- Closes the round cups at both ends of a camera gimbal's yoke. One cup holds a small motor, the other a bearing; the same cap should serve both.
- Heights are from the cup's rim. The rim is 20.25 mm outside and 17.83 mm inside, and the bore narrows inward by 2° a side.
- The motor's outer face, 17.4 mm across, lies 0.9 mm below the rim. The bearing side lies deeper.
- In the bearing's cup a flat cable 0.4 mm thick comes in through the wall, 2.1 mm below the rim, and runs under the cap into a hollow pin in the bearing. The pin's end lies 1.1 mm below the rim. The motor's own cable ends at the motor's side. Both are threaded with the cups open, so the caps go on afterwards.
- No load but handling and wind. The gimbal's motors are weak, so mass counts.
- Visible from outside, next to silver-painted castings.
- 20,000 a year.

Nothing loads this cap, so it is moulded in ABS, which weighs well under half as much as the cast metal beside it and takes the same silver paint.

It is a disc 1.0 mm thick and 20.26 mm across, flush with the cup. A bevel of 0.9 × 0.6 mm softens its edge.

A ring on the underside centres it. The ring is 17.7 mm outside, about 0.05 mm smaller in radius than the bore, which leaves room for glue. It goes 0.8 mm deep and so ends 0.1 mm above the motor. Inside the ring the underside stays flat at the rim's height, which keeps the full 1.1 mm over the hollow pin for the 0.4 mm cable. The cable comes in below the ring.

The cap is fully round, so it has no wrong position and fits either cup. I bond it: a screw would need a boss where the cable runs.

CAD program (build123d, mm):

```python
"""Yoke cap. z points outward from the yoke's middle; the cup's rim is at z = 24.7."""

import math
from build123d import *

CUP_D = 20.5
CUP_END = 24.7
CAP_FACE = 25.7
CUP_BORE = 17.8


def outline(points, plane=Plane.XY, inset=0.0):
    """A sketch through corners (u, v) or (u, v, radius), drawn in by inset."""
    spots, radii = [Vector(p[0], p[1]) for p in points], [p[2] if len(p) > 2 else 0 for p in points]
    sense = math.copysign(1, sum(a.cross(b).Z for a, b in zip(spots, spots[1:] + spots[:1])))
    corners = []
    for k, (p, r) in enumerate(zip(spots, radii)):
        a, b = (p - spots[k - 1]).normalized(), (spots[(k + 1) % len(spots)] - p).normalized()
        p += Vector(-a.Y - b.Y, a.X + b.X) * (sense * inset / (1 + a.dot(b)))
        r = r and max(r - inset * math.copysign(1, a.cross(b).Z) * sense, 0.1)
        half = math.acos(max(-1, min(1, a.dot(b)))) / 2
        corners.append((p - a * r * math.tan(half), p + (b - a).normalized() * r * (1 / math.cos(half) - 1), p + b * r * math.tan(half)) if r else (p,))
    edges = []
    for corner, following in zip(corners, corners[1:] + corners[:1]):
        edges += [Edge.make_three_point_arc(*corner)] if len(corner) == 3 else []
        edges += [Edge.make_line(corner[-1], following[0])] if (corner[-1] - following[0]).length > 1e-6 else []
    return plane * Face(Wire(edges))


def revolved(profile):
    with BuildPart() as piece:
        revolve(outline(profile, Plane.XZ), Axis.Z)
    return piece.part


r = CUP_D / 2 - 0.12

result = revolved([(0, CUP_END), (7.8, CUP_END), (7.8, CUP_END - 0.8), (CUP_BORE / 2 - 0.05, CUP_END - 0.8), (CUP_BORE / 2 - 0.05, CUP_END), (r, CUP_END), (r, CAP_FACE - 0.6), (r - 0.9, CAP_FACE), (0, CAP_FACE)])
```
